- First gear of a servo's reduction train, on the motor's shaft.
- Shaft: 1.5 mm, with a flat that leaves 1.35 mm across. The flat starts at z = 0 (datum) and runs to the shaft's end at z = 2.4.
- Mating wheel: stainless steel, 49 teeth, module 0.3, 20 degree pressure angle, profile shift −0.4. Its face lies from z = 0.9 to 2.1, at 8.7 mm centres.
- Ratio wanted: about 5.4 to 1.
- Torque up to 26 mN m in both directions; about 37,500 rpm without load.
- It turns inside a 4.4 mm bore with a roof at z = 2.8.
- Greased. 10,000 a year.

At module 0.3, centres of 8.7 mm need 58 teeth in all, so this gear has 9 and the ratio is 5.44. So few teeth would be deeply undercut; a profile shift of +0.4 reduces that and matches the wheel's −0.4.

The tooth force is 26/1.35 = 19 N. On the wheel's 1.2 mm face it bends the teeth with about 160 MPa at most; brass C360, which is easy to hob at this size, yields at about 310 MPa, so brass teeth wouldn't break. Their flanks would be too soft, though: at 26 mN m they would meet the wheel's with about 1000 MPa, and this brass begins to yield under such contact at about 550 MPa, so they would wear fast. The pinion is therefore stainless steel 420, hardened to about 50 HRC. Steel is stiffer, so the pressure rises to about 1240 MPa, but this steel yields at about 1400 MPa in tension and begins to yield under such contact only at about 2500 MPa. The wheel's flanks bear the same pressure, so its designer is asked for the same steel, as hard; its sizes stay. The blank is turned and drilled, broached for the flat, then hobbed, all while the steel is soft; it is hardened last, in vacuum, which leaves no scale on the flanks.

The tips measure 3.54 mm, which leaves 0.43 mm to the surrounding bore. The root is 2.19 mm over a 1.53 mm hole, a wall of 0.33 mm. A press fit would stretch that thin wall, so the hole has 0.03 mm of play for retaining compound and the flat carries the torque. The compound sets slowly on stainless steel, so an activator goes on first. The length of 2.4 mm uses the whole flat, covers the wheel's face and lets the pinion stand on the flat's end.

The part in FreeCAD (millimetres):

```python
"""Motor pinion. Driven by the shaft's flat, whose end it stands on, and bonded with retaining compound.
Stainless steel 420, hardened to about 50 HRC after hobbing.

The part's z = 0 is the flat's start.
"""

import FreeCAD as App
import Part
from FreeCAD import Vector
from math import acos, cos, degrees, pi, radians, sin, tan

MODULE, TEETH, SHIFT = 0.3, 9, 0.4
PRESSURE_ANGLE = 20
TIP_SHIFT = 0.5              # beyond this a pinion's tips are turned back, or they would be pointed
BACKLASH = 0.02              # off each tooth's thickness
GLUE_GAP = 0.03
MOTOR_SHAFT_D = 1.5
MOTOR_FLAT = 1.35
MOTOR_PINION_L = 2.4


def tip_d(module, teeth, shift):
    return module * (teeth + 2 + 2 * min(shift, TIP_SHIFT))


def root_d(module, teeth, shift):
    return module * (teeth - 2.5 + 2 * shift)


def flank(module, teeth, shift, tip, root, thinner):
    """One involute flank from root to tip, as (radius, degrees from the tooth's middle)."""
    alpha, pitch_r = radians(PRESSURE_ANGLE), module * teeth / 2
    base_r, involute = pitch_r * cos(alpha), lambda a: tan(a) - a
    half = (module * (pi / 2 + 2 * shift * tan(alpha)) - thinner) / (2 * pitch_r) + involute(alpha)
    start = max(base_r, root / 2 + 0.05 * module)
    radii = [start + (tip / 2 - start) * k / 4 for k in range(5)]
    return [(r, degrees(half - involute(acos(min(base_r / r, 1))))) for r in radii]


def gear_face(module, teeth, shift, tip):
    """A spur gear's outline, with a tooth on +X; each involute is drawn as two arcs."""
    root = root_d(module, teeth, shift)
    side, step = flank(module, teeth, shift, tip, root, BACKLASH), 360 / teeth
    at = lambda r, a: Vector(r * cos(radians(a)), r * sin(radians(a)), 0)
    foot, edges = side[0][1], []
    for middle in (k * step for k in range(teeth)):
        rise, fall = [at(r, middle - a) for r, a in side], [at(r, middle + a) for r, a in side[::-1]]
        arcs = (rise[:3], rise[2:], (rise[-1], at(tip / 2, middle), fall[0]), fall[:3], fall[2:],
                (fall[-1], at(root / 2, middle + step / 2), at(side[0][0], middle + step - foot)))
        edges += [Part.Arc(*points).toShape() for points in arcs]
    return Part.Face(Part.Wire(edges))


def flatted_shaft(length, play=0):
    """The motor's shaft with its flat, or with play the hole that takes it."""
    d = MOTOR_SHAFT_D + play
    flat_x = MOTOR_FLAT - (MOTOR_SHAFT_D - play) / 2
    beyond_flat = Part.makeBox(d, 2 * d, length, Vector(flat_x, -d, 0))
    return Part.makeCylinder(d / 2, length).cut(beyond_flat)


tip = tip_d(MODULE, TEETH, SHIFT)
blank = Part.makeCylinder(tip / 2, MOTOR_PINION_L)
blank = blank.rotated(Vector(0, 0, 0), Vector(0, 0, 1), 180 / TEETH)  # its seam lies between two teeth
teeth = gear_face(MODULE, TEETH, SHIFT, tip + 0.02).extrude(Vector(0, 0, MOTOR_PINION_L))
piece = blank.common(teeth)

result = piece.cut(flatted_shaft(MOTOR_PINION_L, GLUE_GAP))
Part.show(result)
```
